- In a scanner, six lamps shine through a stained gel onto six photodiodes. This part limits what each diode sees.
- Datum: centre of a recess in the scanner's block, 64 x 12 mm with 3.2 mm corners, 3 mm deep. The diodes sit in the recess, above the part.
- Light arrives through 4 mm holes in the recess floor, at x ±4.5, ±13.5 and ±22.5.
- The gel moves along y. Its lanes are at least 3.4 mm wide, and may run up to 0.5 mm off centre.
- Bands 1 mm apart must be told apart.
- Traces of acetic acid vapour; 150 a year.

What the diode sees must be short along the travel and stay inside the lane across it. A slit of 0.4 mm along the travel is less than half the 1 mm between bands. At 2.2 mm across, it has 0.6 mm of lane on each side, so a lane 0.5 mm off centre still fills it.

Such slits are easiest in thin sheet: stainless steel 304, 0.3 mm thick, laser cut. The slit is wider than the sheet is thick, so it cuts cleanly. The steel is opaque and doesn't rust in the vapour.

The plate is 63.8 x 11.8 mm with 3.2 mm corners. With 0.1 mm of play all round, the recess places the six slits over their holes, and the plate is simply glued to the floor. It leaves 2.7 mm of depth for the diodes.

CAD program (CadQuery, mm):

```python
"""Slit mask. Its face at z = 0 lies on the recess floor; the diodes are on the -z side."""

import cadquery as cq

LANES = [9 * (k - 2.5) for k in range(6)]  # multichannel pipette pitch
RECESS = (64, 12, 3)
BLADE_T = 0.3

result = (
    cq.Workplane("XY")
    .workplane(offset=-BLADE_T)
    .rect(RECESS[0] - 0.2, RECESS[1] - 0.2)
    .extrude(BLADE_T)
    .edges("|Z")
    .fillet(3.2)
    .cut(
        cq.Workplane("XY")
        .workplane(offset=-BLADE_T)
        .pushPoints([(x, 0) for x in LANES])
        .rect(2.2, 0.4)  # short enough to stay within the lane at all plays
        .extrude(BLADE_T)
    )
)
```
